In the tower of a measuring machine, a vertical ram is balanced by a piston on a 1 mm wire, and this part holds the wire's upper end above the ram. Measured from the ram's axis (y backward) and from the top of the ram's cap at its highest position, an upright post of 25 x 15 mm stands with its front face at y 68 and ends at a height of 12 mm. The wire pulls down at y 0 with 40 N at most. Its end fitting is 9.5 mm wide and 7.9 mm high and must be free to shift by 1 mm in every direction.

A rubber buffer, 10 mm long with an M4 stud, has to stop the cap at that highest position. The tower's top cover is carried here too. 300 a year, indoors.

The job is a short cantilever, so a length of 6061-T6 flat bar does it: 25 x 15 mm, as wide as the post, and 103 mm long. At the post's face 40 N x 68 mm = 2.7 N m gives about 4 MPa in the 13 mm that the step leaves. The arm itself bends by about 0.01 mm, which the balance doesn't notice.

A step 2 mm deep in the underside sits on the post, and its shoulder keeps the arm square while two M4 screws are tightened. With the step on the post's end, the underside is 10 mm above the cap, just the buffer's length. The buffer screws in at y 18, beside the wire.

The wire passes a 4 mm hole into a well 12 mm wide and 8 mm deep. The fitting can shift there by 1.25 mm and stays below the top face. Two M4 threads in that face hold the tower's cover, which also closes the well.

CAD program (build123d, mm):

```python
"""Wire arm. Its rebate squares it to the post; the anchor floats in its well and finds the ram's axis.
The arm's heights count from its underside, 10 mm above the top of the ram's cap at its highest position."""

from dataclasses import dataclass
from build123d import *

Z = Vector(0, 0, 1)
SIDES = (-1, 1)
Z_RANGE = (-195, 110)
SEAT = 26
BUFFER_L = 10
WAY_H = 164
BEAM_Z = 677
CARRIAGE_Z = BEAM_Z + WAY_H / 2
POST = (25, 15)
POST_Z = 177
ARM_T = 15
ARM_FRONT = -20
ARM_REBATE = 2
ARM_SCREW_X, ARM_BUFFER_Y, CAP_SCREWS_Y, ANCHOR_WELL = 6.5, 18, (-13, 52), 8
RAM_Z = 562
RAM_FLAT = 42
RAM_FOOT_T = 8
RAM_L = 610
RAM_CAP_T = 15
POST_Y = RAM_FLAT + SEAT
ARM_Z = RAM_Z - CARRIAGE_Z + RAM_FOOT_T + RAM_L + RAM_CAP_T + Z_RANGE[1] + BUFFER_L
COARSE = {3: 0.5, 4: 0.7, 5: 0.8, 6: 1, 8: 1.25, 10: 1.5, 12: 1.75}
CLEAR = {3: 3.4, 4: 4.5, 5: 5.5, 6: 6.6, 8: 9, 10: 11}


@dataclass
class Hole:
    """A drilled hole, from its mouth along a direction; a well is a counterbore or spot face that ends at the mouth."""
    at: Vector
    along: Vector
    d: float
    depth: float
    tap: float = 0
    pitch: float = 0
    tap_depth: float = 0
    sink: float = 0
    ream: bool = False
    well: tuple = ()


@dataclass
class Recess:
    """What a cutter clears from the side up: a box whose upright corners have a radius."""
    up: Vector
    x: tuple
    y: tuple
    z: tuple
    radius: float = 0


def drilled(d, depth, along, points, **more):
    return [Hole(Vector(p), along, d, depth, **more) for p in points]


def tapped(size, depth, along, points, pitch=None, through=False, **more):
    pitch = pitch or COARSE[size]
    thread = depth + 2 * pitch if through else depth
    drill = round(round((size - pitch) * 10 + 0.01) / 10, 1)
    return [Hole(Vector(p), along, drill, round(thread + 3 * pitch, 1), size, pitch, thread, **more) for p in points]


def outline(on, points, radius=0):
    """A polygon on a plane; a third number at a corner is its own radius."""
    radii = [p[2] if len(p) > 2 else radius for p in points]
    with BuildSketch(on) as sketch:
        Polygon(*[p[:2] for p in points], align=None)
        for r in set(radii) - {0}:
            fillet([sketch.vertices().sort_by_distance((*p[:2], 0))[0] for p, own in zip(points, radii) if own == r], r)
    return sketch.sketch


def corners(u, v):
    return [(u[0], v[0]), (u[1], v[0]), (u[1], v[1]), (u[0], v[1])]


def about(half, middle=0):
    return middle - half, middle + half


def level(z):
    return Plane.XY.offset(z)


def block(x, y, z, mode=Mode.ADD, radius=0):
    extrude(outline(level(z[0]), corners(x, y), radius), z[1] - z[0], dir=Z, mode=mode)


def turn(profile, mode=Mode.ADD, on=Plane.XY):
    """Revolves (radius, height) points about the normal of a plane."""
    revolve(outline(Plane(on.origin, x_dir=on.x_dir, z_dir=-on.y_dir), profile), Axis(on.origin, on.z_dir), mode=mode)


def bore(holes, point=0):
    tools = []
    for h in holes:
        r, wide = h.d / 2, (h.tap or h.d) / 2
        rim = [(0, -h.well[1]), (h.well[0] / 2, -h.well[1]), (h.well[0] / 2, 0)] if h.well else [(0, -1), (max(h.sink / 2, wide), -1)]
        mouth = [(h.sink / 2, 0), (wide, h.sink / 2 - wide)] if h.sink else [(wide, 0)] * bool(h.well)
        thread = [(wide, h.tap_depth), (r, h.tap_depth)] if h.tap else []
        with BuildPart() as tool:
            turn([*rim, *mouth, *thread, (r, h.depth), (0, h.depth + point * h.d)], on=Plane(h.at, z_dir=h.along))
        tools.append(tool.part)
    add(tools, mode=Mode.SUBTRACT)


def cut(recesses):
    for r in recesses:
        on, u, v, w = (Plane.YZ, r.y, r.z, r.x) if r.up.X else (Plane.ZX, r.z, r.x, r.y) if r.up.Y else (Plane.XY, r.x, r.y, r.z)
        extrude(outline(on.offset(w[0]), corners(u, v), r.radius), w[1] - w[0], dir=on.z_dir, mode=Mode.SUBTRACT)


POST_L = ARM_Z + ARM_REBATE - POST_Z
POST_TOP_HOLES = tapped(4, 14, -Z, [(i * ARM_SCREW_X, POST[1] / 2, POST_L) for i in SIDES])
ARM_SCREW_HOLES = drilled(CLEAR[4], ARM_T - 4, -Z, [(h.at.X, POST_Y + h.at.Y, ARM_T - 5) for h in POST_TOP_HOLES], well=(8, 5))
ARM_SEAT = Recess(-Z, about(POST[0] / 2), (POST_Y, POST_Y + POST[1]), (0, ARM_REBATE))
WIRE_HOLE = drilled(4, ARM_T - ANCHOR_WELL + 1, -Z, [(0, 0, ARM_T - ANCHOR_WELL)], well=(12, ANCHOR_WELL))
ARM_BUFFER_HOLE = tapped(4, ARM_T, Z, [(0, ARM_BUFFER_Y, 0)], through=True)
TOWER_CAP_HOLES = tapped(4, ARM_T, -Z, [(0, y, ARM_T) for y in CAP_SCREWS_Y], through=True)

with BuildPart() as arm:
    block(about(POST[0] / 2), (ARM_FRONT, POST_Y + POST[1]), (0, ARM_T))
    cut([ARM_SEAT])
    bore(ARM_SCREW_HOLES + WIRE_HOLE + ARM_BUFFER_HOLE + TOWER_CAP_HOLES)

result = arm.part
```
